- Sits on top of a rotating arch. In it, two 14 mm refrigerant hoses and a 4 mm air tube turn upward into a rotary union's stem. It also turns that stem.
- Datum: centre of its underside, z up.
- Below: a sheet seat with M6 screws at x ±42, y ±53.
- Above: a drive disc, 124 mm square with its corners rounded to 146 across, lies on the top face at z 132. Four shoulder screws with M5 threads hold it, on a 128 circle at 45°. Fixed parts begin at z 134.
- The stem, 50 mm diameter, hangs down to z 90. From z 128 up it is a 52 mm square, 66 across its corners. Two flare nuts, 19 across flats, reach z 72 at y ±13 and need a spanner from front and back.
- A 50 mm lagged line enters from −x at z 30 and ends at x −55.
- Front and back need removable covers.
- Speed 300 deg/s; indoors.
- 12 a year.

This piece is a housing and a driver at once, with accurate faces on four sides. At 12 a year I mill it from a block of 6061-T6, which machines easily and stays light at about 3.5 kg. A casting would still need nearly all the same cuts.

The block is 130 × 130 × 132 mm. An 84 mm bore from front to back, centred at z 60, lets a spanner reach both flare nuts from either side. A 72 mm bore from the top leaves 11 mm round the stem and 3 mm at the corners of its square, so the block does not touch it. Material remains outside that bore for the shoulder screws' threads.

From the left, a 51 mm bore 12 mm deep receives the line's end, and a 44 mm way leads its hoses on to the middle. The line lies low, which leaves the hoses height to turn upward.

Six M4 threads on each open face hold the covers, and four M6 threads underneath fix the block to its seat.

CAD program (CadQuery, mm):

```python
"""Manifold. Its underside, the brief's z 0, lies at z 3100 here; x and y are the same."""

import math
import cadquery as cq

PITCH = {4: 0.7, 5: 0.8, 6: 1}
DRILL_POINT = 0.3  # of the diameter, 118 degrees


def tapped(places, d, reach):
    """Tapped holes that run down from these places, for screws that reach this deep."""
    depth = math.ceil(reach + 2 * PITCH[d])
    r, core, drilled = d / 2, (d - PITCH[d]) / 2, depth + 2 * PITCH[d]
    hole = (
        cq.Workplane("XZ")
        .polyline([(0, 0), (r, 0), (r, -depth), (core, -depth), (core, -drilled), (0, -drilled - 2 * core * DRILL_POINT)])
        .close()
        .revolve(360, (0, 0, 0), (0, 1, 0))
        .val()
    )
    return places.eachpoint(lambda place: hole.moved(place), useLocalCoordinates=True)


STEM_NECK = 66
DISC_PCD = 128
HOOP_Z = 3060
MANIFOLD_W = 130
MANIFOLD_Z = 3100
MANIFOLD_TOP = 3232
MANIFOLD_R = 12
MANIFOLD_ROOM = 84
MANIFOLD_MID = 3160
MANIFOLD_WAY = 44
DROP_IN = 10
DROP_D = 50
DROP_OFF = 70

manifold = (
    cq.Workplane("XY", origin=(0, 0, MANIFOLD_Z))
    .rect(MANIFOLD_W, MANIFOLD_W)
    .extrude(MANIFOLD_TOP - MANIFOLD_Z)
    .edges("|Z")
    .fillet(MANIFOLD_R)
)

window = cq.Workplane("XZ", origin=(0, 0, MANIFOLD_MID)).circle(MANIFOLD_ROOM / 2).extrude(MANIFOLD_W / 2, both=True)
roof = cq.Workplane("XY", origin=(0, 0, MANIFOLD_MID)).circle((STEM_NECK + 6) / 2).extrude(MANIFOLD_TOP - MANIFOLD_MID)
manifold = manifold.cut(window).cut(roof)

underside = cq.Workplane(cq.Plane((0, 0, MANIFOLD_Z), (1, 0, 0), (0, 0, -1)))
manifold = manifold.cut(tapped(underside.rarray(84, 106, 2, 2), 6, 10))

crown = cq.Workplane("XY", origin=(0, 0, MANIFOLD_TOP))
manifold = manifold.cut(tapped(crown.polarArray(DISC_PCD / 2, 45, 360, 4), 5, 9.5))

for side in (-1, 1):
    face = cq.Workplane(cq.Plane((0, side * MANIFOLD_W / 2, MANIFOLD_MID), (1, 0, 0), (0, side, 0)))
    manifold = manifold.cut(tapped(face.rarray(30, 102, 3, 2), 4, 6))

for d, depth in ((MANIFOLD_WAY, MANIFOLD_W / 2), (DROP_D + 1, DROP_IN + 2)):
    way = cq.Workplane("YZ", origin=(-MANIFOLD_W / 2, 0, HOOP_Z + DROP_OFF)).circle(d / 2).extrude(depth)
    manifold = manifold.cut(way)

result = manifold
```
